- Two jobs at one corner of a quadcopter's electronics: hold the arm's outer M3 screw from above, and carry a control board with M3 holes. The board must stay put when the arm is changed.
- Datum: upper face of a 2 mm laminate plate with a 4.4 mm hole.
- The arm screw comes from below and ends 0.5 mm above the datum.
- The board rests on a rubber ring, 2.8 mm bore and 2 mm thick, with its underside 5 mm above the datum. Above it the builder adds a nut, or a threaded spacer for a second board.
- A deck lies 24.5 mm above the datum.
- The arm screw clamps with 1,300 N; flight adds about 115 N.
- Outdoor damp. 4,000 pieces a year.

To keep the boards in place while the arm screw is out, the two threads mustn't meet. So the lower one is blind and the upper one is a solid M3 stud on the same axis.

A 6 mm collar, 3 mm high, sits on the plate. With the 2 mm ring on top it sets the board at 5 mm. The collar also takes the screw's downward pull. Below it a knurled shank, 4.48 mm across and 1.9 mm long, presses into the 4.4 mm hole and stops the piece turning.

The lower thread is 3.2 mm deep for a screw that enters 2.4 mm. The drill's full width stops 0.9 mm below the collar's top. Its point, drawn flat, goes up to 0.75 mm further and still ends 0.15 mm below the top, so the stud stands on solid metal. The stud rises 9 mm, to 12 mm above the plate, well under the deck.

Stainless 304 suits the damp and gives the arm screw a steel thread. It is turned from bar, then turned round for drilling and tapping.

The model, in FreeCAD:

```python
"""Board standoff. A blind insert nut for the outer arm screw, with a stud for the boards; it stays in the laminate plate when the arm is changed."""

import FreeCAD as App
import Part
from FreeCAD import Vector

POST_BORE = 2.5
NUT_FLANGE_D = 6
NUT_SHANK_D = 4.48                        # over the knurl, which is drawn plain
NUT_SHANK = 1.9
STUD_THREAD, STUD_COLLAR = 9, 3           # the collar and its 2 mm ring set the board 5 mm above the plate
STUD_TAP, STUD_DRILL = 3.2, 4
BREAK = 0.3                               # lead-in on turned ends


def section(points):
    """Half the section (radius, z) of a round piece."""
    corners = [Vector(r, 0, z) for r, z in points]
    return Part.Face(Part.makePolygon(corners + corners[:1]))


def press_shank(flange):
    """Outside of a nut that is pressed into the plate, from the end of its shank to the top of its flange."""
    shank = NUT_SHANK_D / 2
    return [(1.5, -NUT_SHANK), (shank - BREAK, -NUT_SHANK), (shank, BREAK - NUT_SHANK), (shank, 0),
            (NUT_FLANGE_D / 2, 0), (NUT_FLANGE_D / 2, flange), (1.5, flange)]


top, tapped, drilled = STUD_COLLAR + STUD_THREAD, STUD_TAP - NUT_SHANK, STUD_DRILL - NUT_SHANK
stud = section([*press_shank(STUD_COLLAR), (1.5, top - BREAK), (1.5 - BREAK, top), (0, top),
                (0, drilled), (POST_BORE / 2, drilled), (POST_BORE / 2, tapped), (1.5, tapped)])

result = stud.revolve(Vector(0, 0, 0), Vector(0, 0, 1), 360)
Part.show(result)
```
